Cables go down through the hollow swing axis of a robot. They hang from the frame and turn with it by ±165°, at up to 145°/s, while the gearbox's steel centre tube stands still. Protect them from that tube.

Datum is the axis and the machined face on the frame's floor. The face is a recess 179 mm across, with a bore of 136 mm, 16 deep. M5 threads lie on a 164 mm circle at 64°, 215°, 340° and 354°. The tube is 118 mm inside and 130 outside, and its top is 12 mm below the face.

A steel cable carrier is to be screwed down on top of your part with the last two screws. It hangs through the middle, and its corners reach 47 mm from the axis. It must not touch. The cables are tied to it 137 mm below the face, which keeps them off the lower part of the tube. Some grease and dust; 300 pieces a year.

If the guard is fixed to the frame, it turns with the cables and nothing rubs on them. So it is a flanged sleeve that hangs from the floor into the standing tube.

It reaches 55 mm below the face and thus overlaps the tube by 43. Below that, the carrier holds the cables off the tube. Outside it is 114 mm, which leaves 2 mm all round in the 118 mm tube. The 104 mm bore leaves 5 mm beside the cable carrier's corners, and the wall between is 5 mm.

A 135.8 mm shoulder centres the sleeve in the frame. It is only 10 mm deep, so that it stays 2 mm above the tube's end. The rim is 178 mm across and 6 thick, with four 5.5 mm holes; two of their screws clamp the carrier through it. Acetal creeps and lets their grip slacken, so all four go in with medium-strength threadlocker.

Acetal is kind to cable jackets and slides if the sleeve ever touches the tube. All its faces are round, so it is turned, and then drilled in a jig.

The model, in build123d:

```python
"""Cable sleeve."""

import math
from collections import namedtuple
from build123d import *

UP = (0, 0, 1)
Eye = namedtuple("Eye", "x y r")  # an arc of an outline, about this centre
Cut = namedtuple("Cut", "kind up points d depth raw pitch through", defaults=(0, 0, 0, False))  # a machined feature; raw is the hole before it
Step = namedtuple("Step", "d to pitch lead", defaults=(0, 0))  # a turned diameter that ends at z = to; lead: the length of a cone that takes a seal onto it
Turned = namedtuple("Turned", "start steps bores", defaults=((),))


def polar(r, angle, x=0, y=0):
    return x + r * math.cos(math.radians(angle)), y + r * math.sin(math.radians(angle))


def ring(pcd, angles, z, plane=Plane.XY):
    return [tuple(plane.from_local_coords((*polar(pcd / 2, a), z))) for a in angles]


STOCK = 3
LEAD = 0.8
EDGE = 0.5
SEAL_RAMP = 0.4  # the rise of a lead-in for a seal, 22 degrees (ISO 6194)
PITCH = {3: 0.5, 4: 0.7, 5: 0.8, 6: 1, 8: 1.25, 10: 1.5, 12: 1.75, 16: 2, 24: 3}
CLEAR = {3: 3.4, 4: 4.5, 5: 5.5, 6: 6.6, 8: 9, 10: 11, 12: 13.5, 16: 17.5, 24: 26}
SLEEVE_D = 178
SLEEVE_PCD = 164
SLEEVE_RIM = 6
SLEEVE_ANGLES = (64, 215, 340, 354)  # the last two screws also hold the loop carrier
CABLE_SLEEVE = Turned(-55, [Step(114, -10), Step(135.8, 0), Step(SLEEVE_D, SLEEVE_RIM)], [Step(104, SLEEVE_RIM)])
CABLE_SLEEVE_CUTS = {"screw holes": Cut("drill", UP, ring(SLEEVE_PCD, SLEEVE_ANGLES, SLEEVE_RIM), CLEAR[5], SLEEVE_RIM + 1)}


def outline(corners):
    """A face from corners (x, y), rounded corners (x, y, r) and Eyes, counter-clockwise."""
    def tangent(a, b):
        ra, rb = (c.r if isinstance(c, Eye) else 0 for c in (a, b))
        p, q = Vector(*a[:2]), Vector(*b[:2])
        out = (q - p).normalized().rotate(Axis.Z, -math.degrees(math.acos((ra - rb) / (q - p).length)))
        return p + out * ra, q + out * rb

    lines = [tangent(a, b) for a, b in zip(corners, [*corners[1:], corners[0]])]
    turns = []
    for corner, (before, p), (q, after) in zip(corners, [lines[-1], *lines], lines):
        u, v = (p - before).normalized(), (after - q).normalized()
        if isinstance(corner, Eye):
            centre, sweep = Vector(*corner[:2]), math.degrees(math.atan2(u.cross(v).Z, u.dot(v))) % 360
            turns.append((p, centre + (p - centre).rotate(Axis.Z, sweep / 2), q))
        elif len(corner) > 2 and corner[2]:
            half = math.radians(u.get_angle(v)) / 2
            back = corner[2] * math.tan(half)
            turns.append((p - u * back, p + (v - u).normalized() * corner[2] * (1 / math.cos(half) - 1), p + v * back))
        else:
            turns.append((p,))
    edges = []
    for turn, following in zip(turns, [*turns[1:], turns[0]]):
        if len(turn) == 3:
            edges.append(Edge.make_three_point_arc(*turn))
        edges.append(Edge.make_line(turn[-1], following[0]))
    return Face(Wire(edges))


def revolved(profile):
    return Solid.revolve(Plane.XZ * outline(profile), 360, Axis.Z)


def spun(profile, on=Plane.XY, mode=Mode.ADD):
    """The profile (radius, z) revolved about the z of a plane."""
    add(on * revolved(profile), mode=mode)


def pitch_of(cut):
    return cut.pitch or PITCH[cut.d]


def drilling(cut):
    """Diameter and full depth of a hole's drill, and the depth of its tap or reamer."""
    if cut.kind == "tap":
        depth = cut.depth + 2 * pitch_of(cut) * cut.through
        return round(cut.d - pitch_of(cut) + 0.01, 1), depth + (2 if cut.through else 3) * pitch_of(cut), depth
    if cut.kind == "ream":
        return cut.d - (0.2 if cut.d < 13 else 0.5), cut.depth + 1, cut.depth
    return cut.d, cut.depth, 0


def cut_profile(cut):
    r = cut.d / 2
    if cut.kind == "face":
        return [(0, STOCK + 1), (r, STOCK + 1), (r, 0), (0, 0)]
    if cut.kind == "seat":
        return [(0, 0), (r + LEAD, 0), (r, -LEAD), (r, -cut.depth), (0, -cut.depth)]
    if cut.kind == "back chamfer":
        return [(0, cut.depth), (r, cut.depth), (r + cut.depth, 0), (0, 0)]
    if cut.kind in ("bore", "spot", "back", "notch"):
        return [(0, 0), (r, 0), (r, -cut.depth), (0, -cut.depth)]
    d, depth, finished = drilling(cut)
    mouth = [(cut.raw / 2, 0), (r, r - cut.raw / 2)] if cut.kind == "sink" else [(r, 0)]
    return [(0, 0), *mouth, *([(r, -finished), (d / 2, -finished)] if finished else []), (d / 2, -depth), (0, -depth - 0.3 * d)]


def machine(cuts):
    """Faces, seats, holes and threads from a piece's table."""
    add([Plane(point, z_dir=cut.up) * revolved(cut_profile(cut)) for cut in cuts.values() for point in cut.points], mode=Mode.SUBTRACT)


def stepped(start, steps, side=1):
    """The line (radius, z) along turned steps, outside (side 1) or inside (-1), with a chamfer on each edge."""
    points, grooves = [], [0 < k < len(steps) - 1 and side * s.d < min(side * steps[k - 1].d, side * steps[k + 1].d) for k, s in enumerate(steps)]
    for k, step in enumerate(steps):
        r, size = step.d / 2, 0.7 * step.pitch or EDGE
        for z, way, j in ((steps[k - 1].to if k else start, 1, k - 1), (step.to, -1, k + 1)):
            proud = j in (-1, len(steps)) or side * steps[j].d < side * step.d and not grooves[j]
            rise, run = (SEAL_RAMP * step.lead, step.lead) if step.lead and way > 0 else (size, size)
            points += [(r - side * rise, z), (r, z + way * run)][::way] if proud else [(r, z)]
    return points


def turn(piece):
    inside = stepped(piece.start, piece.bores, -1) if piece.bores else [(0, piece.start), (0, piece.steps[-1].to)]
    spun(stepped(piece.start, piece.steps) + inside[::-1])


with BuildPart() as part:
    turn(CABLE_SLEEVE)
    machine(CABLE_SLEEVE_CUTS)

result = part.part
```
